For the control box of a remote-controlled crawler, design the body that joins these parts into a watertight housing. The datum is the centre of its underside, x across and y lengthwise.

- Circuit board: 130 mm in x and 180 mm in y, on four M3 standoffs that are pressed in at x = ±58, y = ±68 and need 4.2 mm holes.
- End plates: 6 mm thick, 166 mm wide, with outer faces at y = ±130. They carry the cable glands.
- Rim for the lid: its underside is at height 72, its opening 162 × 244 mm.
- Two feet under the box, 25 mm wide, centred at x = ±35.
- Rain, mud and vibration.
- 100 a year.

Water gets in at seams, so I want few of them. Floor and both long walls are one sheet, folded twice into a channel. Only the ends and the top edge are left to weld, to the end plates and the rim.

The sheet is 2 mm S235, laser-cut and folded with an inner radius of 2 mm. It welds readily to the thicker pieces, which hold the threads, so the shell needs none. It is 170 mm wide outside, which gives the 166 mm for the end plates and 18 mm beside the board on each side. It is 260 mm long and 72 mm high.

The four 4.2 mm holes are the only openings in the floor, and the pressed-in standoffs close them together with the board's screws. The standoffs are open right through, so these screws go in with a sealing threadlocker. They lie outside the feet, with about 8 mm between hole and foot, so the feet's welds stay away from them.

The model, in FreeCAD:

```python
"""Box shell."""

import FreeCAD as App
import Part
from FreeCAD import Vector

BOX = dict(w=170, l=260, h=72, t=2, r=2)
BOARD_HOLES = [(x, y) for x in (-68, 68) for y in (-58, 58)]


def block(w, l, bottom, top, r):
    """A block centred on the z axis, its two long bottom edges rounded with radius r."""
    box = Part.makeBox(w, l, top - bottom, Vector(-w / 2, -l / 2, bottom))
    edges = [e for e in box.Edges
             if abs(e.CenterOfMass.z - bottom) < 1e-4 and abs(abs(e.CenterOfMass.x) - w / 2) < 1e-4]
    return box.makeFillet(r, edges)


def on_box(spots):
    """The control box lies across the frame: from (x, y) of the product to its own."""
    return [(y, -x) for x, y in spots]


outside = block(BOX["w"], BOX["l"], 0, BOX["h"], BOX["r"] + BOX["t"])
inside = block(BOX["w"] - 2 * BOX["t"], BOX["l"] + 2, BOX["t"], BOX["h"] + 1, BOX["r"])
holes = [Part.makeCylinder(4.2 / 2, BOX["t"] + 2, Vector(x, y, -1)) for x, y in on_box(BOARD_HOLES)]
shell = outside.cut(inside).cut(Part.makeCompound(holes))

result = shell.removeSplitter()
Part.show(result)
```
